Design the lamination for the rotor core of an eight-pole servomotor that starts and stops all day, so inertia counts.

- The core is 106 mm long, of 0.5 mm sheet, in four packs that are shrunk onto a plain seat of 46.06 mm on the shaft, each at a slightly different angle. The shaft has two keyways in line, the brake's in front of this seat and the resolver's behind it.
- A fixture must be able to grip each pack and set its angle while it is hot.
- Eight arc magnets per pack are glued on: 4 mm thick, 38 degrees wide, 110 mm across when in place. They must find their places without measuring.
- Peak torque is 108 Nm.
- At 10,000 motors a year this makes 2.12 million sheets.

The magnets set the outside: 110 less twice 4 gives a 102 mm core. Between neighbouring magnets 7 degrees are free, 6.2 mm at that diameter. Eight lugs, 6.1 mm wide, fill these gaps and place the magnets. They are only 1 mm high, so little flux leaks through them from magnet to magnet.

The bore is 46 mm, which gives 0.06 mm of grip. Peak torque needs just 2.6 MPa of pressure over the whole length, so there is no keyway, and each pack can take any angle.

Eight holes of 15 mm on a 74 mm circle save 1.15 kg per rotor and give the fixture its grip. They lie under the magnets' centres, where the flux parts to both sides. Between the poles, where it crosses, the full depth of steel remains.

A progressive die stamps the sheets from M400-50A with bonding varnish, which joins them into packs.

The part in OpenSCAD (millimetres):

```openscad
// Rotor sheet. The shrinking fixture takes a pack by its lightening holes, and its angle from the shaft's keyways.

$fn = 192;

SHEET_T = 0.5;
POLES = 8;
CORE_D = 102;
CORE_BORE = 46;
LUG_W = 6.1;  // place the magnets
LUG_H = 1;
LIGHTENING_D = 15;
LIGHTENING_PCD = 74;
POLE_ANGLES = [for (k = [0 : POLES - 1]) (k + 0.5) * 360 / POLES];

module sheet() {
    linear_extrude(height = SHEET_T)
        difference() {
            union() {
                circle(d = CORE_D);
                for (k = [0 : POLES - 1])
                    rotate(k * 360 / POLES)
                        translate([CORE_D / 2, 0])
                            square([2 * LUG_H, LUG_W], center = true);
            }
            for (a = POLE_ANGLES)
                rotate(a)
                    translate([LIGHTENING_PCD / 2, 0])
                        circle(d = LIGHTENING_D);
            circle(d = CORE_BORE);
        }
}

sheet();
```
